Upper housing of a mini servo. Datum: X, Y at mid-body, Z at the servo's base; millimetres. It closes on the 35.5×15 body at Z 16.8, over a 33.44×12.94 rim, pulled down by four 1.6 screws at 32.2×11.7, reaching Z 23.1. It hangs the servo in a tray: opening 36×15.5, four grommets with 4 mm necks at 43×7.5, seated at Z 19.9. Inside, 1.2 pins end at X 2.25, Z 28.45 and X 9, Z 28.6. Gears on them reach Z 27.47; the one at X 2.25 has a dish, 0.8 deep and 5.6 wide at its floor. At X -6.25 a bushing, 8.04×1.35, sits with its underside at Z 27.8 round a 6.1 shaft; the horn starts at Z 29.9. A 7×11.5 label, 0.1 thick, is stuck on the roof at X 7.5, Z 29.25. The output's lug, 2.2 wide, radius 5.2, free from Z 24.77 to 27.47, must stop 90 degrees either side of -X against 0.256 N m. 100,000 yearly.

The tray, the upper bearing and the stops all load this piece, so I mould it in glass-filled nylon with 1 mm side walls. The mould parts under the mounting tabs, from where the outside is drafted both ways, and the gate is at the end of one tab.

The tabs are 2 mm thick and 48.4 mm over all. Each seat is a 4 mm hole opened to the end by a 2.4 mm slot, so a rubber grommet slides in.

The bushing is pressed into an 8 mm seat in the 1.2 mm roof, which an 11.8 mm boss thickens to 1.8 mm. The 6.4 mm hole above leaves a ledge that keeps it from moving up. The boss ends at Z 29.6, 0.3 mm under the horn.

Two blocks, each from 4 mm off the output's axis out to the side wall, catch the lug. The force is 256 / 4.5 = 57 N on 1.1 x 2.7 mm, or 19 MPa. The middle pin's socket reaches down into the gear's dish, which gives it 1.7 mm of pin instead of 0.9.

CAD program (build123d, mm):

```python
"""Top case. The gear cover, with the mounting tabs."""

import math
from build123d import *

LENGTH, WIDTH, HEIGHT = 35.5, 15, 29
CORNER_R, CREST_R, EDGE_R, RAMP_BLEND_R = 0.7, 0.4, 0.25, 2
DRAFT = 0.5
WALL = 1
TOP_SEAM = 16.8
SHOULDER_Z, LEDGE_Z, STEP_Z = 25.5, 28.6, 27.9
LEDGE_X, STEP_X = 9.6, 9.9
ROOF_WIDTH, ROOF_X, ROOF_FOOT_X = 13, (-13.2, 14.4), (-15.4, 16)
BOSS_D, BOSS_TOP, SHAFT_HOLE_D = 11.8, 29.6, 6.4
FRAME_X, FRAME_LENGTH, FRAME_TOP, FRAME_RIM = 7.5, 8.4, 29.5, 0.55
LABEL_Z = 29.25
TAB_SPAN, TAB_WIDTH, TAB_Z, TAB_T, TAB_ROOT_R = 48.4, 14.6, 19.9, 2, 0.3
MOUNT_PITCH, MOUNT_D, MOUNT_SLOT = (43, 7.5), 4, 2.4
SCREW_PITCH = (32.2, 11.7)
SCREW_D = 1.6
CASE_SCREW = 22
PILOT_D = 1.35
POST_R = 1.6
HEAD_SEAT = 1.1
OUTPUT_X = -6.25
OUTPUT_CENTRES = 8.5
PIN_CENTRES = 6.75
MIDDLE_X = OUTPUT_X + OUTPUT_CENTRES
END_X = MIDDLE_X + PIN_CENTRES
PIN_D, LONG_PIN, SHORT_PIN = 1.2, 12, 8
PIN_SOCKET_D = PIN_D + 0.01
LEAD_IN = 0.3
END_PLAY, PASSING, END_ROOM = 0.07, 0.45, 0.1  # at each thrust face; between wheels, of which end play takes 0.21; beyond the pins
PIN_BOSS_TOP = 17.7
CEILING, MIDDLE_PIN_Z, END_PIN_Z = 27.8, 16.45, 20.6
PIN_BOSS_D = 3
END_BOSS_D = 2.7
GEAR_1_FACE, GEAR_2_FACE, GEAR_3_FACE, OUTPUT_FACE = 0.85, 1.3, 2.7, 3.5
GEAR_1_Z = PIN_BOSS_TOP + END_PLAY
GEAR_2_Z = GEAR_1_Z + GEAR_1_FACE + PASSING
GEAR_3_Z = OUTPUT_Z = GEAR_2_Z + GEAR_2_FACE + PASSING
WHEEL_3_Z = OUTPUT_Z + OUTPUT_FACE + PASSING
TRAIN_TOP = WHEEL_3_Z + GEAR_3_FACE
GEAR_3_DISH = 0.8
BUSH_H = 1.35
BUSH_D = 8
LUG_W = 2.2
STOP_R = 4
STOP_T = 2
BASE = (Align.CENTER, Align.CENTER, Align.MIN)
SCREWS = [(sx * SCREW_PITCH[0] / 2, sy * SCREW_PITCH[1] / 2) for sx in (-1, 1) for sy in (-1, 1)]


def level(z):
    return Plane.XY.offset(z)


def inside_corners(wall):
    """The plan of a room within the case's walls, less the four screw posts."""
    with BuildSketch() as plan:
        Rectangle(LENGTH - 2 * wall, WIDTH - 2 * wall)
        with GridLocations(SCREW_PITCH[0] + 2 * POST_R, SCREW_PITCH[1] + 2 * POST_R, 2, 2):
            side = 4 * POST_R + 2 * (wall - WALL)
            RectangleRounded(side, side, POST_R + wall - WALL, mode=Mode.SUBTRACT)
    return plan.sketch


def drafted(plan, z, height):
    """The plan raised from z, its sides leaning in by the draft angle."""
    with BuildPart() as body:
        extrude(level(z) * plan, height)
        draft([f for f in body.faces() if f.bounding_box().size.Z > height / 2], level(z), DRAFT)
    return body.part


def side_view(points):
    """An outline in X and Z, to be extruded across the case."""
    with BuildSketch(Plane.XZ) as outline:
        Polygon(*points, align=None)
    return outline.sketch


def turned(points, x=0):
    """A half section in radius and Z, to be revolved about the upright at x."""
    return side_view([(x + r, z) for r, z in points])


def upright(x=0):
    return Axis((x, 0, 0), (0, 0, 1))


def socket_hole(d, mouth, floor, x=0, lead_in=LEAD_IN):
    """The half section of a blind hole with a lead-in at its mouth."""
    return turned([(0, mouth), (d / 2 + lead_in, mouth), (d / 2, mouth + math.copysign(lead_in, floor - mouth)), (d / 2, floor), (0, floor)], x)


def tabs():
    """Both mounting tabs as one plate, each with two open seats between three prongs."""
    with BuildPart() as plate:
        with BuildSketch(level(TAB_Z)) as plan:
            RectangleRounded(TAB_SPAN, TAB_WIDTH, CORNER_R)
            with GridLocations(*MOUNT_PITCH, 2, 2):
                Circle(MOUNT_D / 2, mode=Mode.SUBTRACT)
            with GridLocations(TAB_SPAN, MOUNT_PITCH[1], 2, 2):
                Rectangle(TAB_SPAN - MOUNT_PITCH[0], MOUNT_SLOT, mode=Mode.SUBTRACT)
            fillet(plan.vertices().filter_by(lambda v: abs(abs(abs(v.Y) - MOUNT_PITCH[1] / 2) - MOUNT_SLOT / 2) < 0.01), 0.35)
        extrude(amount=TAB_T)
        fillet(plate.edges().group_by(Axis.Z)[-1], 0.2)
        # A cove where each tab meets its end wall
        span = LENGTH + 2 * TAB_ROOT_R - 0.06
        with BuildSketch(Plane.XZ), Locations((0, TAB_Z + TAB_T + TAB_ROOT_R)):
            Rectangle(span, TAB_ROOT_R, align=(Align.CENTER, Align.MAX))
            with GridLocations(span, 0, 2, 1):
                Circle(TAB_ROOT_R, mode=Mode.SUBTRACT)
        extrude(amount=TAB_WIDTH / 2 - 0.3, both=True)
    return plate.part


def gear_room():
    """The hollow of the top case: one wall under the shoulder, and higher under the raised roof."""
    end, under = LENGTH / 2, WALL + 0.1
    with BuildPart() as ceiling:
        shoulder = [(-end, TOP_SEAM), (end, TOP_SEAM), (end, SHOULDER_Z - under), (STEP_X, STEP_Z - under), (LEDGE_X - under, LEDGE_Z - under), (-LEDGE_X, LEDGE_Z - under), (-end, SHOULDER_Z - under)]
        extrude(side_view(shoulder), WIDTH, both=True)
        roof = [(ROOF_FOOT_X[0] + under, SHOULDER_Z - under), (ROOF_FOOT_X[1] - under, SHOULDER_Z - under), (ROOF_X[1] - under, CEILING), (ROOF_X[0] + under, CEILING)]
        extrude(side_view(roof), ROOF_WIDTH / 2 - WALL, both=True)
        fillet(ceiling.edges().group_by(Axis.Z)[-1], EDGE_R)
    with BuildPart() as room:
        add(drafted(inside_corners(WALL), TOP_SEAM, CEILING - TOP_SEAM))
        add(ceiling.part, mode=Mode.INTERSECT)
    return room.part


end, bush_top = LENGTH / 2, CEILING + BUSH_H
shoulder = [(-end, TAB_Z), (end, TAB_Z), (end, SHOULDER_Z), (STEP_X, STEP_Z), (LEDGE_X, LEDGE_Z), (-LEDGE_X, LEDGE_Z), (-end, SHOULDER_Z)]
with BuildPart() as roof:
    # Its ramps run into the shoulder's slopes with a blend
    with BuildSketch(Plane.XZ) as outline:
        Polygon(*shoulder, align=None)
        Polygon((ROOF_FOOT_X[0], SHOULDER_Z), (ROOF_FOOT_X[1], SHOULDER_Z), (ROOF_X[1], HEIGHT), (ROOF_X[0], HEIGHT), align=None)
        fillet(outline.vertices().filter_by(lambda v: SHOULDER_Z + 0.1 < v.Y < STEP_Z), RAMP_BLEND_R)
        Rectangle(LENGTH - 2 * CORNER_R, 2 * HEIGHT, mode=Mode.INTERSECT)
    extrude(amount=ROOF_WIDTH / 2, both=True)
    with Locations((FRAME_X, 0, HEIGHT)):
        Box(FRAME_LENGTH, ROOF_WIDTH, FRAME_TOP - HEIGHT, align=BASE)
    fillet(roof.edges().filter_by(lambda e: e.center().Z > SHOULDER_Z + 0.1 and abs(e.center().X) < end - CORNER_R - 0.01 and (abs(e.center().Y) > 1 or e.center().Z > STEP_Z)), EDGE_R / 2)
with BuildPart() as case:
    # Walls, drafted both ways from the tabs' underside, under a shoulder that slopes to each end
    with BuildSketch(level(TAB_Z)):
        RectangleRounded(LENGTH, WIDTH, CORNER_R)
    extrude(amount=HEIGHT - TAB_Z, taper=DRAFT)
    extrude(side_view(shoulder), WIDTH, both=True, mode=Mode.INTERSECT)
    crest = case.edges().filter_by(lambda e: e.center().Z > SHOULDER_Z - 0.1)
    fillet(crest.filter_by(lambda e: abs(e.center().Y) > 1 or abs(e.center().X) > end - 1), CREST_R)
    with BuildSketch(-level(TAB_Z)):
        RectangleRounded(LENGTH, WIDTH, CORNER_R)
    extrude(amount=TAB_Z - TOP_SEAM, taper=DRAFT)
    # Raised roof with its label frame, output boss and tabs
    add(roof.part)
    with Locations((OUTPUT_X, 0, HEIGHT)):
        Cylinder(BOSS_D / 2, BOSS_TOP - HEIGHT, align=BASE)
    fillet(case.edges().sort_by(Axis.Z)[-1], EDGE_R)
    with BuildSketch(level(LABEL_Z)), Locations((FRAME_X, 0)):
        RectangleRounded(FRAME_LENGTH - 2 * FRAME_RIM, ROOF_WIDTH - 2 * FRAME_RIM, 0.4)
    extrude(amount=1, mode=Mode.SUBTRACT)
    add(tabs())
    # Gear room
    add(gear_room(), mode=Mode.SUBTRACT)
    # Sockets for the gear pins; the end pin's boss stays clear of the third wheel
    for x, d, z, pin_top in ((MIDDLE_X, PIN_BOSS_D, TRAIN_TOP - GEAR_3_DISH, MIDDLE_PIN_Z + LONG_PIN), (END_X, END_BOSS_D, TRAIN_TOP, END_PIN_Z + SHORT_PIN)):
        revolve(turned([(0, z + END_PLAY), (d / 2, z + END_PLAY), (d / 2, CEILING), (0, CEILING)], x), upright(x))
        revolve(socket_hole(PIN_SOCKET_D, z + END_PLAY, pin_top + END_ROOM, x), upright(x), mode=Mode.SUBTRACT)
    # Two stops for the output's lug
    stop_w = WIDTH / 2 - WALL / 2 - STOP_R
    with BuildSketch(level(WHEEL_3_Z)), Locations((OUTPUT_X + (LUG_W + STOP_T) / 2, 0)), GridLocations(0, 2 * STOP_R + stop_w, 1, 2):
        Rectangle(STOP_T, stop_w)
    extrude(amount=CEILING - WHEEL_3_Z)
    # Seat of the bushing, and the way out for the shaft
    revolve(socket_hole(BUSH_D, CEILING, bush_top, OUTPUT_X), upright(OUTPUT_X), mode=Mode.SUBTRACT)
    with Locations((OUTPUT_X, 0, bush_top)):
        Cylinder(SHAFT_HOLE_D / 2, BOSS_TOP - bush_top, align=BASE, mode=Mode.SUBTRACT)
    # Pilots for the case screws
    with Locations(*[(x, y, TOP_SEAM) for x, y in SCREWS]):
        Cylinder(PILOT_D / 2, HEAD_SEAT + CASE_SCREW + 1.1 - TOP_SEAM, align=BASE, mode=Mode.SUBTRACT)
        Cone(SCREW_D / 2, PILOT_D / 2, 0.4, align=BASE, mode=Mode.SUBTRACT)

result = case.part
```
